When the tap is out, a spring pushes the release bush out of a tapping collet, and this ring has to stop it, yet let the bush snap in at assembly and come out for cleaning at a firm pull. It rides in a groove on the 14.78 mm bush, 0.9 mm wide with a 13.1 mm root, must close to pass a 14.8 mm bore, and then opens into a recess of 15.8 mm with a 45° flank. We need 2,000 a year, and it works in oil and fine chips.

An open hoop of round spring wire does this without a tool: the round section rides up the 45° flank when the bush is pulled hard.

The wire is 0.8 mm, to fit the 0.9 mm groove. The hoop's mean diameter is 14.8 mm, so it lies half in the groove and half out, 15.6 mm across in the 15.8 mm recess. Unstrained there, it puts no drag on the bush.

To pass the bore it must shrink by 0.8 mm. Its inside then measures 13.2 mm, just clear of the groove's root, so wire over 0.85 mm would jam. Shrinking takes up 2.5 mm of circumference. The hoop spans 325°, which leaves a gap of 4.5 mm, so the ends do not meet.

The model, in build123d:

```python
"""Bush ring."""

from build123d import *

BUSH_D = 14.8
BUSH_RING_WIRE = 0.8
BUSH_RING_ARC = 325
d = BUSH_D
wire = BUSH_RING_WIRE
arc = BUSH_RING_ARC

with BuildPart() as ring:
    with BuildSketch(Plane.XZ):
        with Locations((d / 2, 0)):
            Circle(wire / 2)
    revolve(axis=Axis.Z, revolution_arc=arc)

result = ring.part
```
